Behind the fabric cradle of a 250 W flask heater runs a spiral of heating cord. This part covers the cord's back, holds it against the cradle and is the first layer of insulation.

Take the centre of the flask's bulb as datum. The cord is 3 mm thick and its centreline lies within 1 mm of a 57 mm radius, from 20° to 85° up from the lowest point. At that lowest point a thermal cut-out sits against the cradle. It fills a space 16 mm in radius, down to 68.5 mm below the datum, and nothing may push it sideways. Two leads, 2.3 mm thick, leave it on opposite sides, 67 mm below the datum, and a third leaves the cord's top end. All three run out through this part. A flat steel ring closes the top, 4.1 mm above the datum.

More insulation will be packed round the outside to suit. The cord may reach about 660 °C in a fault. A push of 20 N on the flask passes through the part. It is sewn in place, and we build 6,000 a year.

At 660 °C I need a ceramic fibre. Aluminium silicate wool is classed in the EU as a carcinogen when breathed in, and this part is trimmed and sewn 6,000 times a year, so it is felt of alkaline earth silicate, good to about 1000 °C. Its dust still irritates and is drawn off at the trimming. It is formed over a ball tool with a boss and trimmed at the rim.

The inside is a half ball of 58.5 mm radius, which meets the back of the cord. Above the centre it runs straight up for 4.1 mm to the steel ring. Nothing turns inward, so the cup lifts off its tool and goes over the wound cord, whose top turns press up to 1 mm into the soft wall.

The boss forms a pocket for the cut-out, 17 mm in radius with its floor 68.5 mm below the centre. That leaves 1 mm round the cut-out. A closed wall would give the three leads no way out, so each has a slit 3 mm wide and 2.5 mm high, cut at the trimming. Two go through the pocket's wall, on opposite sides and 67 mm below the centre. The cord must end a quarter turn from them, and the third slit goes through the wall 5 mm past that end and 6 mm below the centre. The leads are threaded out as the cup goes on. The cord's first turn starts at about 19.5 mm radius, so it still rests on the ball and not over the pocket.

The wall is 4 mm everywhere, thin enough to shape and to sew through. Averaged over the 9,800 mm² of ball seen from above, the 20 N push is about 2 kPa.

The model, in CadQuery:

```python
"""Wool cup."""

import cadquery as cq

HEIGHT = 167
SHEET = 0.8
FLANGE_T = 1
BULB_R, NEST_DEPTH = 52.5, 65
BULB_Z = HEIGHT - NEST_DEPTH + BULB_R
CLOTH = 1
STITCH_DEEP = 2
RETAINER_T = 0.6
SPACER_L = 6
RETAINER_Z = HEIGHT - SHEET - FLANGE_T - SPACER_L - RETAINER_T
CORD_D = 3
CORD_R = BULB_R + STITCH_DEEP + CLOTH + CORD_D / 2
CUP_R, CUP_T, CUP_TOP = CORD_R + CORD_D / 2, 4, RETAINER_Z - BULB_Z
BLANKET = 10
PAD_R = CUP_R + CUP_T
POCKET_R, POCKET_ROUND, POCKET_DEEP = 17, 1, PAD_R + BLANKET - CUP_T
SLIT_W, SLIT_H = 3, 2.5  # for leads 2.3 thick
CUTOUT_LEAD_Z = -67
CORD_LEAD_X, CORD_LEAD_Z = 5, -6  # just past the cord's top end, which lies toward -y


def cup_body(out):
    """The room inside the wool cup, grown by out."""
    pocket = (
        cq.Workplane("XY")
        .circle(POCKET_R + out)
        .extrude(-(POCKET_DEEP + out))
        .faces("<Z")
        .edges()
        .fillet(POCKET_ROUND + out)
    )
    bowl = cq.Workplane("XY").sphere(CUP_R + out, angle1=-90, angle2=0)
    rim = cq.Workplane("XY").circle(CUP_R + out).extrude(CUP_TOP)
    return pocket.union(bowl).union(rim)


def lead_slits():
    """The leads' ways out: two through the pocket's wall, one past the cord's top end."""
    cutout = (
        cq.Workplane("XY")
        .box(2 * (POCKET_R + CUP_T + 1), SLIT_W, SLIT_H)
        .translate((0, 0, CUTOUT_LEAD_Z))
    )
    cord = (
        cq.Workplane("XY")
        .box(SLIT_W, 2 * CUP_T, SLIT_H)
        .translate((CORD_LEAD_X, -CUP_R - CUP_T / 2, CORD_LEAD_Z))
    )
    return cutout.union(cord)


result = cup_body(CUP_T).cut(cup_body(0)).cut(lead_slits())
```
